Hard plastic fingertips slip on bottles and buttons, so each of a prosthetic hand's four fingers needs a soft contact face.
- It sits on a flat at the end of the fingertip, 14 mm long. The flat is 4 mm wide at its root end and 9.7 mm wide 5 mm further on. The far end is rounded.
- A seat up to 0.4 mm deep may be sunk in the flat.
- The face must stand at least 0.5 mm proud, so that it touches before the plastic does.
- Load: 0.3 kg held, 20 N in a brief push or from the side.
- Skin oil, dry rooms.
- 200 a year, replaceable when worn.

Nitrile rubber grips well and stands skin oil. A flat pad cut from 1 mm sheet by laser needs no mould, and a worn one is easily cut again. Sunk 0.4 mm, it stands 0.6 mm proud.

The outline is 10.6 by 8.4 mm. That keeps a rim of plastic all round on the 14 mm flat, which holds the edges against side forces. The corners have 3 mm radius: at the root end the flat is narrow, and square corners would hang over its rounded edges.

A push of 20 N over about 80 mm² is 0.25 MPa, which thin rubber takes without squeezing out of its seat. It is glued in.

The part in CadQuery (millimetres):

```python
"""Grip pad. x runs from the root end of the fingertip's flat toward its far end, z up from the floor of the seat."""

import cadquery as cq

PAD_SIZE = (10.6, 8.4)
PAD_CORNER = 3
PAD_CENTRE = 7.4
PAD_THICK = 1


result = (
    cq.Workplane("XY")
    .center(PAD_CENTRE, 0)
    .rect(*PAD_SIZE)
    .extrude(PAD_THICK)
    .edges("|Z")
    .fillet(PAD_CORNER)
)
```
